Task: hold down the 5.6 kg battery of an indoor delivery robot, so that it neither rattles nor shifts sideways, yet can be taken out for service.

Datum is the face that your piece stands on, at the pack's centre. The pack is 180 mm wide and 240 mm long. It lies on a soft pad, and its top is at 99 mm when free and should be pressed down to 97.5 mm. M5 threads lie under the face at ±103 mm across and ±18 mm along. On top, in the middle, is a carrying handle 120 mm across by 16 mm. The pack's plug starts 75 mm behind the centre and must stay free.

Piece and pack come out upward through a hatch 226 mm wide. Knocks can throw the pack up with 165 N. Quantity: 50 a year.

A hat-shaped strap over the pack does both jobs: its top presses down and its legs guide the sides. It is laser-cut and bent from 2 mm S235, then powder-coated.

Inside it is 181 mm wide, 0.5 mm of play each side, and its top is 97.5 mm up. Tightening the four M5 screws brings the feet down and squeezes the pad by the wanted 1.5 mm, so there is nothing to adjust. The feet reach ±111 mm, which passes the hatch.

It is 60 mm wide along the pack, well short of the plug. The handle comes up through a 124 x 20 mm opening, so the pack's own handle stays in place. Two bands of 20 mm remain beside it. With 165 N spread over the span they see 165 x 181 / 8 / (40 x 2² / 6) = 140 MPa, under the 235 MPa yield.

CAD program (CadQuery, mm):

```python
"""Battery strap."""

import cadquery as cq

PAD_FITTED = 3.5
BATTERY = (180, 240, 94)
TRAY_T = 2
STRAP_W = 60
STRAP_FOOT = 111
STRAP_HOLES = (206, 36)
HANDLE = (120, 16, 42)
CLEAR = {3: 3.4, 4: 4.5, 5: 5.5, 6: 6.6, 8: 9}  # ISO 273, medium


x, top = BATTERY[0] / 2 + 0.5 + TRAY_T / 2, PAD_FITTED + BATTERY[2] + TRAY_T / 2
half = [
    (0, top + TRAY_T / 2),
    (x + TRAY_T / 2, top + TRAY_T / 2),
    (x + TRAY_T / 2, TRAY_T),
    (STRAP_FOOT, TRAY_T),
    (STRAP_FOOT, 0),
    (x - TRAY_T / 2, 0),
    (x - TRAY_T / 2, top - TRAY_T / 2),
    (0, top - TRAY_T / 2),
]
strap = cq.Workplane("XZ").polyline(half).mirrorY().extrude(STRAP_W / 2, both=True)

# the bends, inside and then outside
strap = (
    strap.edges("|Y")
    .filter(lambda e: abs(e.Center().x) < STRAP_FOOT - 1 and TRAY_T / 2 < e.Center().z < top)
    .fillet(TRAY_T)
)
strap = (
    strap.edges("|Y")
    .filter(lambda e: abs(e.Center().x) < STRAP_FOOT - 1 and not TRAY_T / 2 < e.Center().z < top)
    .fillet(2 * TRAY_T)
)

# for the pack's handle
slot = (
    cq.Workplane("XY", origin=(0, 0, top))
    .box(HANDLE[0] + 4, HANDLE[1] + 4, 2 * TRAY_T)
    .edges("|Z")
    .fillet(3)
)
holes = cq.Workplane("XY").rarray(*STRAP_HOLES, 2, 2).circle(CLEAR[5] / 2).extrude(TRAY_T)

result = strap.cut(slot).cut(holes)
```
